A car turntable has two parallel steel beams, and people must be able to step between them; this part is the floor there, in two equal halves. Measured from the turning axis, the beams' inner faces lie 350 mm to each side and the beams end at 1,880 mm. On each half, three cross tubes 60 wide are centred at 540, 1,080 and 1,620 mm, with their tops 12 mm below the beams' tops. The first and last tubes have M6 threads 250 mm to each side of the centre line, and bolt heads are 4 mm high. Nothing may stand above the beams. One person, 1 kN, may stand anywhere, also next to the turning axis where no tube is near. It is outdoors and wet; 80 are needed a year.

The hard spot is the inner end. On the three tubes alone, a 6 mm plate would hang free from the first tube's edge at 510 mm almost to the turning axis. Its end would sink by at least 1,000 x 509³ / (3 x 210,000 x 12,420) = 17 mm under one person while the other half stays up, and that lip can trip a person. So the turntable's designer is asked for one more cross tube, 60 wide, centred on the turning axis and level with the others, to carry both inner ends. It needs four M6 threads, 12 mm to each side of the axis and 250 mm to each side of the centre line. Left unscrewed, an inner end could rise by some 1,000 x 480² / (16 x 210,000 x 12,420) x 510 = 3 mm while someone stands beyond the first tube. Until the new tube is in, nobody may walk on this floor.

The floor is a flat S235 plate, 6 mm thick, laser-cut and painted. Between the tubes, 480 mm apart, it gives 1,000 x 480³ / (48 x 210,000 x 12,420) = 0.9 mm on average across the width, and more when standing at an edge. The outer end hangs free for 229 mm beyond the last tube. One person there gives 1,000 x 229 / 4,140 = 55 MPa and sinks it by 1,000 x 229³ / (3 x 210,000 x 12,420) = 1.5 mm, both on average across the width, and more when standing at a corner. A 4 mm plate would sink by 5 mm there.

At 690 wide the plate has 5 mm to each beam. At 1,878 long it leaves 2 mm between the halves and 1 mm at the beams' ends. Its top lies 6 mm below the beams, so the bolt heads stay 2 mm below them too. Six 6.6 mm holes match the threads, two of them in the new tube. They are symmetrical about the centre line, so the same plate, turned round, serves the other half. It weighs 61 kg, a lift for two people.

Smooth paint is slippery in the wet, so grit of about 0.5 mm is strewn into the top coat, over the whole upper face. Only a circle of 16 mm round each hole is kept free of it, so that the bolt heads sit flat and no higher.

The model, in CadQuery:

```python
"""Turn deck. The origin is the middle of the plate; the turning axis lies at x = -940."""

import cadquery as cq

TURN_L = 3760
TURN_TIE_X = (540, 1080, 1620)
TURN_DECK = (1878, 690, 6)
INNER_SCREW_X = 12  # in the cross tube on the turning axis, which carries both halves
DECK_SCREWS = [(x, y) for x in (INNER_SCREW_X, *TURN_TIE_X[::2]) for y in (-250, 250)]
CLEAR = {3: 3.2, 6: 6.6, 8: 9, 12: 13.5, 14: 16, 16: 17.5, 20: 22, 24: 26}


# The upper face has grit in its top coat, except round the holes.
result = (
    cq.Workplane("XY")
    .box(*TURN_DECK)
    .edges("|Z")
    .fillet(10)
    .faces(">Z")
    .workplane(origin=(0, 0, 0))
    .pushPoints([(x - TURN_L / 4, y) for x, y in DECK_SCREWS])
    .hole(CLEAR[6])
)
```
